Under the equipment deck of a survey drone hang four rubber dampers with M3 threads on a 64 mm (across) by 84 mm (fore and aft) pattern, and from them a mapping camera must be carried, centred on the same point. The camera's flat top, 100 x 72 mm, has four M3 threads on 80 x 30 mm; it weighs 0.62 kg, but other payloads up to 5 kg use the same mount, and a landing shock of about 10 g then makes 500 N. The part between the two is changed with the payload, stays dry inside the body, must pass a belly opening 140 x 118 mm, and is needed 100 times a year.

Two flat bolt patterns need only a flat plate, so I laser-cut it from 6 mm birch plywood. A different payload then needs only a new cutting file.

It is 104 mm square with 10 mm corners, which leaves 10 mm or more from every hole's centre to the edge and passes the belly opening. All eight holes are 3.4 mm. A 50 x 56 mm opening in the middle saves weight, with at least 13 mm of wood between it and the camera's holes.

The heaviest payload sets the thickness. With 5 kg, each damper line takes 250 N at 27 mm from the camera's screws, or 6.75 N m. On a 3 mm plate's section modulus of 71 mm³ that makes 95 MPa, almost half more than the 65 MPa or so that such thin birch plywood bears along its face grain. At 6 mm the section modulus is 283 mm³ and the stress 24 MPa, which a drop test must still confirm. Plywood of this thickness bears about 50 MPa along its face grain but just under 30 MPa across it, so the face grain must run fore and aft. With the camera alone, a landing causes only about 3 MPa.

The screws are M3 x 12, which leaves 6 mm of thread in the camera and in the dampers. The camera hangs 3 mm lower than under a 3 mm plate, and its lens still clears the belly's window by 8 mm.

The part in CadQuery (millimetres):

```python
"""Camera plate."""

import cadquery as cq

CLEAR = {2: 2.4, 3: 3.4, 4: 4.5, 5: 5.5}  # clearance holes
DAMPER_PITCH = (64, 84)
CAMERA_PLATE = (104, 104, 6)
CAMERA_SCREW_PITCH = (80, 30)


def grid(pitch):
    return [(sx * pitch[0] / 2, sy * pitch[1] / 2) for sy in (-1, 1) for sx in (-1, 1)]


plate = cq.Workplane("XY").box(*CAMERA_PLATE, centered=(True, True, False)).edges("|Z").fillet(10)
window = cq.Workplane("XY").box(50, 56, CAMERA_PLATE[2], centered=(True, True, False)).edges("|Z").fillet(10)
holes = (
    cq.Workplane("XY")
    .pushPoints(grid(DAMPER_PITCH) + grid(CAMERA_SCREW_PITCH))
    .circle(CLEAR[3] / 2)
    .extrude(CAMERA_PLATE[2])
)

result = plate.cut(holes).cut(window)
```
